A hand winch's worm gear must run in oil in a dusty welding shop, 60 a year. From the worm wheel's centre (x along its shaft, y along the worm, z up, mm), the wheel is 76 across; its closed-end bush, 19.05 outside and 19.5 long, has its flange seat at x -10.5. The worm, 45 across, lies at z 55 between flanged bushes of 19.05 with seats at y ±25, the rear one 19.5 long, the front one 11.1 and followed by a 25.4 x 6.35 seal. A cover closes the case at x 24, centred in a 78 bore, and four 5/16 bolts at y and z ±33.5 run through to the winch frame. The handwheel's hub begins at y -46, and a wall stands at y 57, with screw heads that reach out to y 47.5. The worm thrusts toward -y with 0.6 kN, or 1.5 kN against a stop.

This is a closed pot with crossing bores and bosses, which suits a casting. I use sand-cast grey iron, parted at the wheel's middle plane, with 1 degree of draft each way and 3 mm fillets. The two noses flare into the walls with the same 3 mm, since sand crumbles and iron cracks at a sharp root. Below, each nose also runs into a lug, where a 3 mm fillet ends at y 45.7, or 1.2 mm beyond the faced nose. The pattern's noses are 2 mm longer for facing, so it gets that fillet in wax, and the program leaves this one corner plain.

The room is milled all over, which gives 1 mm of clearance round wheel and worm and a true 78 mm bore for the cover. The walls at the worm's ends are still about 4.6 mm thick.

The worm's bore is reamed straight through two 32 mm noses, so both bushes line up, and the front one is opened for the seal. The noses end at y ±44.5, short of the handwheel and of the screw heads behind. A boss inside carries the wheel's bush at its full length. Four lugs take the bolts outside the oil.

Plugs of 1/8 inch pipe thread serve for filling on top, level at the wheel's axis and draining below.

The part in CadQuery (millimetres):

```python
"""Gear case."""

from math import radians, tan
import cadquery as cq

IN = 25.4
SIDES = (-1, 1)
UNC_5_16_FREE = 8.5
NPT_1_8_D = 10.2  # taper plugs with sealant in straight pipe threads, drawn parallel
LEAD_IN_ANGLE = 60
CASE_W, CASE_R, CASE_HEAD, CASE_TOP, CASE_BOLT, LUG_R = 60, 46, 60, 84, 33.5, 9.5
DRAFT, CAST_R = 1, 3  # draft and fillets of the casting
COVER_T = 6
CASE_FACE = CASE_W / 2 - COVER_T
ROOM_R, ROOM_TOP, ROOM_FLOOR, ROOM_CORNER, PAD_Y = 39, 78.5, -24, 10, 25  # the room for the gears is milled all over
NOSE_D, NOSE_Y, PLUG_R, FILLER = 32, 44.5, 31, -17.5
ROOT_SINK = 0.5  # the noses' flares start this deep in the walls, which draw back 0.3 there by their draft
BUSH_D = 0.75 * IN
BUSH_L = NOSE_Y - PAD_Y
WORM_SEAL = (IN, IN / 4)
SEAL_LEAD = 0.7
MODULE = 2.5
TEETH = 28
WORM_D = 40
WORM_Z = (MODULE * TEETH + WORM_D) / 2

CASE_BOLTS = [(s * CASE_BOLT, t * CASE_BOLT) for s in SIDES for t in SIDES]
SIDE_PLUGS = [(-PLUG_R, 0), (PLUG_R, 0), (0, -PLUG_R)]


def case_outline():
    return (
        cq.Sketch()
        .circle(CASE_R)
        .push([(0, CASE_TOP / 2)])
        .rect(CASE_HEAD, CASE_TOP)
        .reset()
        .push(CASE_BOLTS)
        .circle(LUG_R)
        .reset()
        .clean()
        # the corners where the lugs meet the round and the head
        .vertices(cq.selectors.BoxSelector((-40, -40, -1), (40, CASE_TOP - 1, 1)))
        .fillet(CAST_R)
        .reset()
        .vertices(">Y")
        .fillet(CAST_R / 2)
        .reset()
    )


def room_outline():
    return (
        cq.Sketch()
        .circle(ROOM_R)
        .push([(0, ROOM_TOP / 2)])
        .rect(2 * PAD_Y, ROOM_TOP)
        .reset()
        .clean()
        .vertices(cq.selectors.BoxSelector((-PAD_Y - 1, 1, -1), (PAD_Y + 1, ROOM_TOP + 1, 1)))
        .fillet(ROOM_CORNER)
        .reset()
    )


def drafted(outline, reach):
    """A body that stands on an outline across x and narrows over its reach."""
    return cq.Workplane("YZ").placeSketch(outline).extrude(reach, taper=DRAFT)


def case_outside():
    """The casting's outside."""
    outline = case_outline()
    # both noses in one turned body, flared where they leave the walls; their corners with the lugs are filled on the pattern
    r, foot, mid = NOSE_D / 2, CASE_HEAD / 2 - ROOT_SINK, CAST_R * (1 - 0.5**0.5)
    noses = (
        cq.Workplane("XY", origin=(0, 0, WORM_Z))
        .moveTo(0, -NOSE_Y)
        .lineTo(r, -NOSE_Y)
        .lineTo(r, -foot - CAST_R)
        .threePointArc((r + mid, -foot - mid), (r + CAST_R, -foot))
        .lineTo(r + CAST_R, foot)
        .threePointArc((r + mid, foot + mid), (r, foot + CAST_R))
        .lineTo(r, NOSE_Y)
        .lineTo(0, NOSE_Y)
        .close()
        .revolve(360, (0, 0, 0), (0, 1, 0))
    )
    return (
        drafted(outline, CASE_FACE)
        .union(drafted(outline, CASE_W / 2).mirror("YZ"))
        .union(noses)
    )


room = cq.Workplane("YZ", origin=(ROOM_FLOOR, 0, 0)).placeSketch(room_outline()).extrude(CASE_W)

# the boss of the wheel's bush
boss = cq.Workplane("YZ", origin=(-CASE_W / 2, 0, 0)).circle(NOSE_D / 2).extrude(BUSH_L)

case = case_outside().cut(room).union(boss)

# plugs in the side and the top
case = (
    case.copyWorkplane(cq.Workplane("YZ", origin=(ROOM_FLOOR, 0, 0)))
    .pushPoints(SIDE_PLUGS)
    .hole(NPT_1_8_D, CASE_W / 2 + ROOM_FLOOR)
    .copyWorkplane(cq.Workplane("XY", origin=(FILLER, FILLER, CASE_TOP)))
    .hole(NPT_1_8_D, 10)
)

# cover bolts and the wheel's bush
case = (
    case.copyWorkplane(cq.Workplane("YZ", origin=(CASE_FACE, 0, 0)))
    .pushPoints(CASE_BOLTS)
    .hole(UNC_5_16_FREE, CASE_FACE + CASE_W / 2)
    .copyWorkplane(cq.Workplane("YZ", origin=(BUSH_L - CASE_W / 2, 0, 0)))
    .hole(BUSH_D, BUSH_L)
)

# worm bore, with the seal's seat and its lead-in
seal_r = WORM_SEAL[0] / 2
lead_in = cq.Solid.makeCone(
    seal_r + SEAL_LEAD * tan(radians(LEAD_IN_ANGLE / 2)),
    seal_r,
    SEAL_LEAD,
    cq.Vector(0, -NOSE_Y, WORM_Z),
    cq.Vector(0, 1, 0),
)
case = (
    case.copyWorkplane(cq.Workplane("XZ", origin=(0, -NOSE_Y, WORM_Z)))
    .cboreHole(BUSH_D, WORM_SEAL[0], WORM_SEAL[1] + SEAL_LEAD, 2 * NOSE_Y)
    .cut(cq.Workplane(obj=lead_in))
)

result = case
```
